This shaft joins a drone's gear wheel to its propeller. Datum: the underside of the deck that holds the bushes, z up.

- Two oiled sintered bushes with a 2.0 mm bore stand from z -0.5 to 2.5 and from 21.1 to 24.1.
- An acetal wheel with a 2.0 mm bore sits from z -3.6 to -0.6. It is pressed on before the shaft goes in from below.
- The plastic propeller hub slides on from above, from z 24.35. Its bore closes at z 29.2. A 1.2 mm screw crosses it at z 25.8 and has to find its way through the shaft without fiddling; the hub's bore can be shaped to help.

It turns at up to 6,700 rpm with 9.4 mN m and 0.78 N of lift. Crashes hit the propeller sideways and must not leave the shaft bent. Garden damp. 120,000 a year.

Torque hardly loads a 2 mm shaft; sideways knocks and wear in the bushes decide. Hardened 420 stainless steel resists both, and damp as well. Plain wire cut and pointed on a header wastes little at 120,000 a year. The shaft is then knurled, cross-drilled, hardened and ground.

It is 32.8 mm long and ground to 1.95 mm, which leaves 0.05 mm of play in the bushes. At the lower end a knurl of 2.08 mm grips the wheel. It stops at z -1, half a millimetre short of the bush.

The cross hole is 1.3 mm, so the 1.2 mm screw passes freely and bites only in the hub. A flat above z 24.6, 0.68 mm from the axis and square to the hole, turns the hub into line. With the end of the shaft as a stop, the hole is found blind. Both ends are chamfered by 0.2 mm.

CAD program (CadQuery, mm):

```python
"""Rotor shaft."""

import cadquery as cq

SHAFT_D, SHAFT_FROM, SHAFT_TO, SHAFT_PLAY, SHAFT_POINT = 2, -3.6, 29.2, 0.05, 0.2
KNURL_D, KNURL_TO, CROSS_HOLE = 2.08, -1, 1.3
FLAT_FROM, FLAT_Y = 24.6, -0.68             # the flat that turns the hub's hole into line with the shaft's
CROSS_Z = 25.8


def make_rotor_shaft():
    """Knurled under the wheel, cross-drilled for the hub's screw, hardened, and ground round and with its flat."""
    shaft = (
        cq.Workplane("XY", origin=(0, 0, SHAFT_FROM))
        .circle((SHAFT_D - SHAFT_PLAY) / 2)
        .extrude(SHAFT_TO - SHAFT_FROM)
    )
    knurl = (
        cq.Workplane("XY", origin=(0, 0, SHAFT_FROM))
        .circle(KNURL_D / 2)
        .extrude(KNURL_TO - SHAFT_FROM)
    )
    shaft = shaft.union(knurl).faces("<Z or >Z").edges().chamfer(SHAFT_POINT)

    cross_hole = (
        cq.Workplane("XZ", origin=(0, 0, CROSS_Z))
        .circle(CROSS_HOLE / 2)
        .extrude(SHAFT_D, both=True)
    )
    flat = (
        cq.Workplane("XY")
        .box(2 * SHAFT_D, SHAFT_D + FLAT_Y, SHAFT_TO - FLAT_FROM, centered=(True, False, False))
        .translate((0, -SHAFT_D, FLAT_FROM))
    )
    return shaft.cut(cross_hole).cut(flat)


result = make_rotor_shaft()
```
